Two 10 mm power cables and two 5 mm leads must cross over a turning shaft coupling to reach a cart's drive motor, and they mustn't sag onto it. Take the coupling's axis as datum. Where the cables cross, the coupling is a tube 80 mm in diameter. A cross beam has its underside 140 mm above the axis and runs from 230 to 310 mm in front of it; this is the only frame member near enough to fix to. The cables arrive from the front and turn down to the motor, which stands 227 mm behind the axis. The place is dusty, and nobody looks at it between services. We need 120 a year.

A stiff tube fixed at one end does this without a second support. I choose steel tube of 42 x 2 mm, since it can be welded straight to the underside of the beam.

Its 38 mm bore takes both power cables side by side with the two leads above them, and leaves room to pull them through. Hung against the beam, the tube's lower side is 98 mm above the axis. The coupling's tube reaches 40 mm, so 58 mm remain.

At 415 mm it starts 5 mm in front of the beam and ends 100 mm behind the axis, 60 mm past the edge of the coupling's tube. The cables come out only where nothing turns below them. It is sawn square, with no holes. Both ends are deburred, and after painting a rubber bush is pushed into each, since a bare edge would chafe through the cables unseen. The bushes leave 36 mm open, still enough for all four.

CAD program (CadQuery, mm):

```python
"""Motor conduit.

z runs along the tube from its front end to the rear; the coupling's axis crosses at z = 315, 119 below the tube's middle.
"""

import cadquery as cq

POWER_CONDUIT = dict(d=42, wall=2, x=-490)
MOTOR_CONDUIT = {**POWER_CONDUIT, "x": -340}
MOTOR_CONDUIT_L = 415

size = MOTOR_CONDUIT
length = MOTOR_CONDUIT_L

result = (
    cq.Workplane("XY")
    .circle(size["d"] / 2)
    .circle(size["d"] / 2 - size["wall"])
    .extrude(length)
)
```
